A turning seam in a robot joint needs an elastic cover that keeps out dust and splashes. Measure from the coupling face, along the axis.

The cover turns with a flange whose seat is 113.6 mm in diameter, from 1.5 to 3.5 mm. A loose plastic sliding ring of the same diameter lies from 5 to 8 mm, against the end of the housing, which turns past it at up to 30 rpm. The cover must press this ring lightly onto the housing and must not touch the housing itself. Between flange and ring there is an open gap of 1.5 mm.

Fitters pull it back along the 116 mm housing to reach screws beneath, then put it back. It must still grip when the joint runs warm, and grease may reach it. Keep it within 119 mm across when fitted. We use 9,000 a year.

Grease and repeated stretching point to NBR, compression moulded as a closed ring, so there is no joint to leak.

The bore is moulded at 112.0 mm, 1.6 mm under its seat. That is 1.4 % of stretch, which keeps it gripping as the rubber warms and relaxes. Pulled back onto the housing, its inner rib stretches most, by about 5.6 %.

The band runs from 1.5 to 7.75 mm and stops 0.25 mm short of the housing, so it doesn't rub.

The inner rib is 1.1 mm high and drops into the gap between flange and sliding ring. The gap is 1.5 mm and the rib 1.8 mm wide, so it is squeezed by 0.3 mm. This pushes the ring onto the housing and also keeps the band from creeping sideways. One edge of the rib is chamfered by 0.6 mm.

The model, in FreeCAD:

```python
"""Large seam band."""

import FreeCAD as App
import Part
from FreeCAD import Vector

BARE_RIM = 1.5  # the bright edge of a coupling flange, beside its band
FLANGE_RIM = 3.5
BAND = 1.2
BAND_GRIP = 0.8
BAND_RIB = 1.5
RIB_REACH = 1.1
RIB_SQUEEZE = 0.3
SEAM_PLAY = 0.25

LARGE = dict(r=58, seam=8)


def broken(corners):
    """A half section (r, z); a third number breaks that corner."""
    points = []
    for k, (r, z, *edge) in enumerate(corners):
        point = Vector(r, 0, z)
        for other in (corners[k - 1], corners[(k + 1) % len(corners)]) if edge else ():
            way = Vector(other[0] - r, 0, other[1] - z)
            way.normalize()
            points.append(point + way * edge[0])
        if not edge:
            points.append(point)
    return points


def half_section(corners):
    points = broken(corners)
    return Part.Face(Part.makePolygon(points + [points[0]]))


def band_section(r, seam):
    """It grips the flange. Its rib is squeezed under the slide ring, and presses that onto the housing's nose."""
    grip_r, top = r - BAND - BAND_GRIP, seam - SEAM_PLAY
    rib_r, under, over = grip_r - RIB_REACH, FLANGE_RIM - RIB_SQUEEZE / 2, FLANGE_RIM + BAND_RIB + RIB_SQUEEZE / 2
    return [(grip_r, BARE_RIM), (r, BARE_RIM), (r, top), (grip_r, top), (grip_r, over), (rib_r, over), (rib_r, under, 0.6), (grip_r, under)]


corners = band_section(**LARGE)

piece = half_section(corners).revolve(Vector(0, 0, 0), Vector(0, 0, 1), 360)

result = piece
Part.show(result)
```
